- Job: carries one parcel, up to 5 kg and 350 x 270 mm, on a sorting robot and lets it slide off over the +x side when tipped by 60°.
- Datum: centre of the carrier's top face, z up, y along the robot.
- Carrier: a flat aluminium frame, 226 (x) by 274 (y). It tips about an axis along y at x = 125, z = −128.
- Held by six collars at x = ±105, y = 0 and ±95. Each has a sleeve 10 in diameter and 2.5 high under a flange 16 in diameter and 1.4 thick. Nothing may stand proud of the parcel face.
- The robot's cover below has a wavy top edge: z = −23 on the +x side, −7 on the −x side, +6 at the middle of both ends. On the +x side its crest lies at x = 184 and rounds off outward at R8. Stay at least 3 clear of it and inside the robot's 400 x 490 outline.
- Loads: 100 N proof when level; braking at 3 m/s² along y.
- Indoors, 5 to 40 °C. 600 a year; no large moulding press.

The tray is a wide, shallow dish that must hold a parcel along y and release it along x. At 600 a year, without a large press, I thermoform it in ABS and rout the edge and holes.

It measures 436 x 380. The face lies 4 mm above the carrier. Both ends rise 18 mm above the face against braking, while the long sides rise only 2 to 3 mm, so the parcel slides off. The rim is rolled to R10, and the outer wall has 8° of draft. Its lower edge follows the cover at 4.5 mm when level, except at the two rounded corners on the +x side: near x = 137, y = ±188 the edge lies at z = −15.9 and the cover's crest at −19.4, 3.5 mm apart. As the tray starts to tip, the inner corner of its +x edge swings at 125.2 mm from the axis, past a cover that reaches out to 121.7. That leaves 3.5 mm too. A gap of 3.5 mm when level would leave only 2.5 at the corners and 2.6 in tipping, 0.5 and 0.4 short of the 3 asked.

Each collar gets an 11 mm hole and a 17 mm recess 1.5 deep, which leaves 2.5 mm of floor under the flange, as high as the sleeve. The ABS is therefore not squeezed, provided that the router sets the recess by its height above the underside, to 2.5 −0.1 mm: a formed floor can stray by a tenth, 0.4 mm. The flange's top lies 3.9 mm above the carrier, only 0.1 below the face, and would stand proud of a thinner floor. The sheet must therefore be thick enough to leave at least 4 mm of floor at all six collars. Over 35 K it grows 6.7e-5 × 142 × 35 = 0.33 mm more than the aluminium at the corner screws, within the 0.5 mm of play all round.

The model, in CadQuery:

```python
"""Tray. x and y are the brief's; z counts from the ground, so the carrier's top face lies at z = 193. The shell is the robot's cover."""

import math
import cadquery as cq

TRAY_FULLNESS = (3, 3.9)
TRAY_LENGTH, TRAY_WIDTH, TRAY_FACE = 436, 380, 197
TRAY_WALL, TRAY_FLOOR = 4.2, 4  # forming draws the floor thinner than the rim
TRAY_GAP = 4.5  # when level, and 3.5 at the +x corners and in tipping; room for tray and cover to stray 0.5 each, and for the give of the rubber buffers under the carrier
TRAY_ROLL, TRAY_DRAFT, TRAY_INSET = 10, 8, 48
TRAY_SCREW_ROWS = 210
TRAY_SCREW_PITCH = 95
TRAY_COLLAR_D = 16
TRAY_SLEEVE_D, TRAY_LAND, TRAY_PLAY = 10, 2.5, 0.5  # the screw clamps the sleeve to the carrier; the tray lies unsqueezed under the flange, free to grow
RIM_ROWS = [  # x, top of the shell, radius of its shoulder, top of the tray's rim
    (-200, 186, 7, 200), (-170, 186, 8, 200), (-135, 187, 11, 202), (-90, 192, 18, 206), (-45, 198, 22, 213), (-20, 199, 22, 215),
    (20, 199, 22, 215), (45, 198, 22, 213), (85, 191, 19, 207), (120, 178, 13, 202), (150, 171, 9, 200), (175, 170, 8, 199), (200, 170, 8, 199)]
STATIONS = 48  # sections round the plan
SIDES = (1, -1)
Z = cq.Vector(0, 0, 1)


def polar(radius, angle):
    return cq.Vector(radius * math.cos(math.radians(angle)), radius * math.sin(math.radians(angle)), 0)


def rim(x, column):
    """A column of RIM_ROWS at x, on a curve that never overshoots the rows."""
    xs, values = [row[0] for row in RIM_ROWS], [row[column] for row in RIM_ROWS]
    rates = [(b - a) / (q - p) for a, b, p, q in zip(values, values[1:], xs, xs[1:])]
    slopes = [0, *(2 * p * q / (p + q) if p * q > 0 else 0 for p, q in zip(rates, rates[1:])), 0]
    k = sum(p <= x for p in xs) - 1
    h = xs[k + 1] - xs[k]
    t = (x - xs[k]) / h
    return (1 + 2 * t) * (1 - t) ** 2 * values[k] + t * t * (3 - 2 * t) * values[k + 1] + h * t * (1 - t) * ((1 - t) * slopes[k] - t * slopes[k + 1])


def plan(angle, width, length, fullness, z):
    way, r = polar(1, angle), 1
    for _ in range(20):
        r /= (abs(r * way.x) ** fullness[0] + abs(r * way.y) ** fullness[1]) ** (2 / sum(fullness))
    return cq.Vector(width / 2 * r * way.x, length / 2 * r * way.y, z)


def tray_plan(angle, inset=0, z=0):
    return plan(angle, TRAY_WIDTH - 2 * inset, TRAY_LENGTH - 2 * inset, TRAY_FULLNESS, z)


def rolled(u, foot, top, radius, draft, inset, level):
    """Inset and height on the section of a formed edge: u runs up the wall to 1, over the shoulder to 2, and down to the level middle at 3."""
    lean = math.radians(draft)
    knee = top - radius * (1 - math.sin(lean))
    crest = (knee - foot) * math.tan(lean) + radius * math.cos(lean)
    if u <= 1:
        return (knee - foot) * u * math.tan(lean), foot + (knee - foot) * u
    if u <= 2:
        turn = lean + (math.pi / 2 - lean) * (u - 1)
        return crest - radius * math.cos(turn), top - radius * (1 - math.sin(turn))
    return crest + (inset - crest) * (u - 2), level + (top - level) * (1 + math.cos(math.pi * (u - 2))) / 2


def tray_point(angle, u):
    x = tray_plan(angle).x
    return tray_plan(angle, *rolled(u, rim(x, 1) + TRAY_GAP, rim(x, 3), TRAY_ROLL, TRAY_DRAFT, TRAY_INSET, TRAY_FACE))


def normal(point, angle, u):
    return (point(angle + 0.1, u) - point(angle - 0.1, u)).cross(point(angle, u + 0.001) - point(angle, u - 0.001)).normalized()


def beneath(point, angle, u, depth):
    """The point at this depth under the skin; the trimmed edge is level across the wall."""
    out = normal(point, angle, u) if u < 3 else Z
    if u <= 0:
        out = cq.Vector(out.x, out.y, 0) * (1 / (1 - out.z**2))
    return point(angle, u) - out * depth


def ring(point):
    """A closed curve through point(angle) all round the plan."""
    points = [point(360 * k / STATIONS) for k in range(STATIONS)]
    return cq.Wire.assembleEdges([cq.Edge.makeSpline(points, periodic=True, parameters=list(range(STATIONS + 1)))])


def loft(rings):
    """The faces through the rings, without flat ends."""
    return [face for face in cq.Solid.makeLoft(rings).Faces() if face.geomType() != "PLANE"]


def skin(point, depth=0, thinning=0):
    """The faces of wall, shoulder, inner slope and level middle, and the ring on which they start."""
    level = lambda u: ring(lambda angle: beneath(point, angle, u, depth - thinning * max(u - 2, 0)))
    bands = [(0, 1), [1 + k / 4 for k in range(5)], [2 + k / 6 for k in range(7)]]
    return [*(face for band in bands for face in loft([level(u) for u in band])), cq.Face.makeFromWires(level(3))], level(0)


def formed(point, wall, thinning=0):
    (outer, outer_edge), (inner, inner_edge) = skin(point), skin(point, wall, thinning)
    return cq.Solid.makeSolid(cq.Shell.makeShell([*outer, *loft([outer_edge, inner_edge]), *inner]))


TRAY_SCREWS = [(side * TRAY_SCREW_ROWS / 2, k * TRAY_SCREW_PITCH) for side in SIDES for k in (-1, 0, 1)]

result = (
    cq.Workplane("XY", origin=(0, 0, TRAY_FACE), obj=formed(tray_point, TRAY_WALL, TRAY_WALL - TRAY_FLOOR))
    .pushPoints(TRAY_SCREWS)
    .cboreHole(TRAY_SLEEVE_D + 2 * TRAY_PLAY, TRAY_COLLAR_D + 2 * TRAY_PLAY, TRAY_FLOOR - TRAY_LAND, TRAY_FLOOR + 1)
)
```
